Under a surveying telescope sits a distance-measuring circuit board that needs a weatherproof cover. Use x across, y toward the objective, z outward from the tilt axis.

The telescope's body offers a flat face at z 29, 66 mm wide and 120 mm long, with M2 threads at x ±29, y ±55.8. A foam gasket 0.8 mm thick lies inside the screws, between x 29 and 32.6 along the sides. It must be pressed to 0.5 mm, no more.

The board is 46 x 80 mm with 2 mm corners, centred at y 8, and its outer face is at z 52.6. Leave 8 mm above it for parts, 4 mm under the sight's screws. A sight 44 mm long and 11 mm high stands on the cover, held by two 2.2 mm thread-forming screws at x 10, y ±12, which reach 4.5 mm in.

The telescope turns right over: stay within x ±35 and a 91 mm radius. IP55; 1,500 a year.

PC-ABS takes knocks in the cold and moulds into a thin box, so this is one injection moulding, parted at its sealing face, with walls of 2.2 mm and 1 degree of draft.

The plan is a cross made of two overlapping boxes, 64 x 100 and 51 x 117 mm. Its notched corners leave the M2 screws in the open, outside the seal, and the board, with its rounded corners, still fits inside the cross. A lip 4.5 mm thick spreads the screws' force along the gasket. Beside each screw a pad stands 0.5 mm proud and meets the metal, so the foam cannot be crushed further.

The top is at z 65, which leaves about 10 mm over the board. With its edges rounded, the far corner sweeps about 86 mm, inside the 91 mm limit.

For the sight, two 5 mm bosses reach down to 4.4 mm from the board, with 1.8 mm pilot holes 5.5 mm deep. These stay blind, so no water gets in.

The part in CadQuery (millimetres):

```python
"""Ranging cover."""

import math
import cadquery as cq

UP = (0, 0, 1)
DOWN = (0, 0, -1)
SIDES = (1, -1)


def corners(u, v):
    return [(a * u, b * v) for a in SIDES for b in SIDES]


CLEAR = {2: 2.4, 2.5: 2.9, 3: 3.4, 4: 4.5}  # ISO 273 medium
WALL = 2.4  # the usual wall of mouldings; this cover's is 0.2 thinner
DRAFT = 1  # upright faces of castings and mouldings lean by this
PILOT = 1.8  # for 2.2 thread-forming screws
GASKET_GAP = 0.5
STOP_PAD_D = 4
SCOPE = (33, 60, 29)  # half width, length and height of the body
SCOPE_SCREWS = corners(29, 55.8)
SCOPE_PADS = corners(30.1, 56.8)
HOOD_Z, HOOD_LIP, HOOD_TOP, HOOD_CROSS = SCOPE[2] + GASKET_GAP, 34, 65, ((32, 50), (25.5, 58.5))
SIGHT_SCREWS = [(10, 12), (10, -12)]


def oblong(width, height, radius, bottom, top):
    """A drafted block with rounded upright corners."""
    profile = cq.Sketch().rect(width, height).vertices().fillet(radius)
    return cq.Workplane("XY", origin=(0, 0, bottom)).placeSketch(profile).extrude(top - bottom, taper=DRAFT)


def rods(points, z, way, d, length, draft):
    """Round features that narrow by their draft on the way."""
    end = d / 2 - length * math.tan(math.radians(draft))
    rod = cq.Solid.makeCone(d / 2, end, length, cq.Vector(0, 0, 0), cq.Vector(*way))
    return cq.Workplane("XY", origin=(0, 0, z)).pushPoints(points).eachpoint(rod)


def hood_body(inset=0):
    """A telescope cover above its lip: the corners are notched for the screws."""
    start = HOOD_Z + (-1 if inset else 1)
    arms = [
        oblong(2 * (x - inset), 2 * (y - inset), 4.2 - inset, start, HOOD_TOP - inset)
        .faces(">Z").edges().fillet(3.2 - inset)
        for x, y in HOOD_CROSS
    ]
    return arms[0].union(arms[1])


pads = (
    cq.Workplane("XY", origin=(0, 0, SCOPE[2]))
    .pushPoints(SCOPE_PADS)
    .circle(STOP_PAD_D / 2)
    .extrude(1)
)

cover = (
    oblong(2 * SCOPE[0] - 0.3, 2 * SCOPE[1], 1, HOOD_Z, HOOD_LIP)
    .union(hood_body())
    .cut(hood_body(WALL - 0.2))
    .union(rods(SIGHT_SCREWS, HOOD_TOP - 1, DOWN, 5, 7, DRAFT))
    # Cored for thread-forming screws.
    .cut(rods(SIGHT_SCREWS, HOOD_TOP, DOWN, PILOT, 5.5, 0.6))
    .union(pads)
    .cut(rods(SCOPE_SCREWS, SCOPE[2], UP, CLEAR[2], HOOD_LIP - SCOPE[2], -0.6))
)

result = cover
```
